In a robot's shoulder, the thin steel cup of a strain wave reducer is clamped to the output shaft by six M3 screws on a 19 mm circle and passes up to 54 N m by friction, and a spacer is needed between the two. From the shaft's end face, the cup's boss (27.2 mm across, 11 mm bore, centred on a pin of the shaft) must lie at 3.15 mm, with a diamond-coated friction shim of 0.15 mm on each side of the spacer; the cup's floor around the boss flexes as it runs and must touch nothing. The bearing's inner ring, 40 mm in bore, is bonded on the shaft and stands 0.15 mm above its end, the housing leaves a 54 mm bore, everything runs in grease, and 50 are wanted a year.

The stack leaves 3.15 - 2 x 0.15 = 2.85 mm for the disc. Its faces must be flat and parallel, or the cup would wobble, so it is turned from C45 bar. Steel also gives the shims' diamonds a firm face to bite into, and it doesn't creep under the screws.

The disc is stepped. Only a boss of 27.7 mm has the full height. Outside it the disc is 2 mm thick, 0.85 mm lower, so the cup's flexing floor stays clear.

The rim is 45 mm across. It covers the bearing ring's face by 2.5 mm all round and would keep the ring from walking off if the bond let go. The first shim is nominally as thick as the ring's overhang, but the two never come out quite equal, and the friction needs the disc hard on the shim. So the ring must stand lower than even a thin shim whose diamonds have bitten in: 0.13 mm above the shaft's end at most, not the full 0.15, and the shaft's seat for the ring must be made to suit. That only leaves a small gap over the ring, and the bond holds it. The rim clears the housing by 4.5 mm.

The 11 mm bore is reamed to fit the shaft's pin, and six 3.4 mm holes are drilled on the mill.

The part in FreeCAD (millimetres):

```python
"""Shoulder hub disc. z = 0 is the rim's upper face, 2.15 mm above the shaft's end face; the cup lies toward +z."""

import FreeCAD as App
import Part
from FreeCAD import Vector
from math import cos, hypot, radians, sin


def circle_of(diameter, count):
    return [polar(diameter / 2, k * 360 / count) for k in range(count)]


def polar(radius, angle):
    return radius * cos(radians(angle)), radius * sin(radians(angle))


CLEARANCE = {2: 2.2, 2.5: 2.9, 3: 3.4, 4: 4.5, 5: 5.5, 6: 6.6}
LEAD = 0.3  # chamfer on spigots and small bores
CUP_17 = dict(boss=27.2, bore=11, bpcd=19, cup_screw=(3, 14))
ROLLER_40 = dict(d=40)
CASE_SPIGOT = 2
CUP_Z = 1
SHIM = 0.15  # friction shims on both sides of a hub disc: with them the cup screws carry 100 N m at the shoulder, 89 at the elbow and 28 at the wrist, without them a third of that
SHOULDER = dict(cup=CUP_17, bearing=ROLLER_40, cup_holes=circle_of(CUP_17["bpcd"], 6), disc_top=CUP_Z - SHIM)


def chamfered(points):
    """Half section (radius, z); a third number chamfers that corner."""
    out = []
    for before, here, after in zip([points[-1], *points], points, [*points[1:], points[0]]):
        if len(here) == 2:
            out.append(here)
        else:
            out += [tuple(here[i] + here[2] * (p[i] - here[i]) / hypot(p[0] - here[0], p[1] - here[1]) for i in (0, 1)) for p in (before, after)]
    return out


def half_section(points):
    corners = [Vector(r, 0, z) for r, z in chamfered(points)]
    return Part.Face(Part.makePolygon(corners + corners[:1]))


def hub_disc_profile(j):
    bore, boss, rim = j["cup"]["bore"] / 2, j["cup"]["boss"] / 2 + 0.25, j["bearing"]["d"] / 2 + 2.5
    return [(bore, -CASE_SPIGOT, LEAD), (rim, -CASE_SPIGOT), (rim, 0, LEAD), (boss, 0), (boss, j["disc_top"]), (bore, j["disc_top"])]


j = SHOULDER

disc = half_section(hub_disc_profile(j)).revolve(Vector(0, 0, 0), Vector(0, 0, 1), 360)
holes = [Part.makeCylinder(CLEARANCE[j["cup"]["cup_screw"][0]] / 2, j["disc_top"] + CASE_SPIGOT + 2, Vector(x, y, -CASE_SPIGOT - 1))
         for x, y in j["cup_holes"]]

result = disc.cut(holes)
Part.show(result)
```
